- Holds a small tail wheel under a drone and lets it swivel freely, so that the aircraft can be steered by its motors on the ground.
- Datum: swivel axis, upright, at the flat mounting face 18 mm across above the part.
- The swivel pin has a shoulder of 8 mm diameter, 8.2 mm long, and below it a head 12 mm across and 2.5 mm high.
- Wheel: 36 mm diameter, 12.6 mm over its bosses, on a 4 mm axle.
- The ground lies 50.3 mm below the datum.
- The wheel must trail by itself when the aircraft rolls forward.
- Load: 40 N upwards at the wheel, from 8 N at rest and a bump factor of 5.
- Wet strips, grit.
- Two per aircraft, 24 a year.

At 40 N a plastic fork is enough, and 24 a year don't justify a mould. Sintered PA12 gives crown and legs in one piece and runs on a steel pin without a bush.

The axle lies 32.3 mm down, which puts the 36 mm wheel on the ground. It is set 14 mm behind the swivel axis, and this trail turns the wheel into line.

The legs are 3 mm thick and 13 mm apart, which clears the wheel's bosses by 0.2 mm a side and the pin's head by 0.5 mm. They taper from 19 mm at the crown to a 12 mm eye. At the crown, 40 N × 14 mm on two legs gives about 1.6 MPa, so stiffness and handling set their size.

The crown is 7.8 mm thick on a shoulder of 8.2 mm. The remaining 0.4 mm keeps the tightened pin from clamping the fork. Its bore is 8.25 mm, for free turning with some grit. Sintering can leave it 0.3 mm small, which is tighter than the pin, so it is reamed to 8.25 mm afterwards. The 4.2 mm axle holes in the legs can likewise come out at 3.9 mm, too small for the 4 mm axle, and are reamed to 4.2 mm.

The model, in CadQuery:

```python
"""Castor fork. Swivels under the tail cone, so that the mast motors' thrust steers on the ground."""

import math
import cadquery as cq

GROUND_ANGLE = 5
WHEEL_D = 75
WHEEL_Y = 188
WHEEL_Z = -159
TAIL_WHEEL_D, TAIL_WHEEL_W, CASTOR, CASTOR_TRAIL, CASTOR_CROWN = 36, 12, (-865, -54), 14, 8
SINE, COSINE = math.sin(math.radians(GROUND_ANGLE)), math.cos(math.radians(GROUND_ANGLE))
SEAM_HEIGHT = WHEEL_D / 2 - WHEEL_Y * SINE - WHEEL_Z * COSINE
CASTOR_DROP = SEAM_HEIGHT + CASTOR[0] * SINE + CASTOR[1] * COSINE - TAIL_WHEEL_D / 2
PLATE = 3
TAIL_FORK_X = TAIL_WHEEL_W / 2 + 0.5 + PLATE
CASTOR_PIN = (8, CASTOR_CROWN + 0.2, 5, 7.5, (12, 2.5), 1, (3.9, 1.4))

axle, r = (-CASTOR_TRAIL, -CASTOR_DROP), 6
cheek = (
    cq.Workplane("YZ")
    .workplane(offset=TAIL_FORK_X - PLATE)
    .polyline([
        (-TAIL_FORK_X, -0.2),
        (-TAIL_FORK_X, -CASTOR_CROWN),
        (axle[0] - r + 0.5, axle[1] + 2),
        (axle[0] + r - 1, axle[1] - 3),
        (TAIL_FORK_X, -CASTOR_CROWN),
        (TAIL_FORK_X, -0.2),
    ])
    .close()
    .extrude(PLATE)
    .moveTo(*axle)
    .circle(r)
    .extrude(PLATE)
    .moveTo(*axle)
    .circle(2.1)
    .cutBlind(PLATE)
)
crown = (
    cq.Workplane("XY", origin=(0, 0, -CASTOR_CROWN))
    .rect(2 * TAIL_FORK_X, 2 * TAIL_FORK_X)
    .extrude(CASTOR_CROWN - 0.2)
)
pin_hole = (
    cq.Workplane("XY", origin=(0, 0, -CASTOR_CROWN))
    .circle((CASTOR_PIN[0] + 0.25) / 2)
    .extrude(CASTOR_CROWN)
)
fork = crown.union(cheek).union(cheek.mirror("YZ")).cut(pin_hole)

result = fork
```
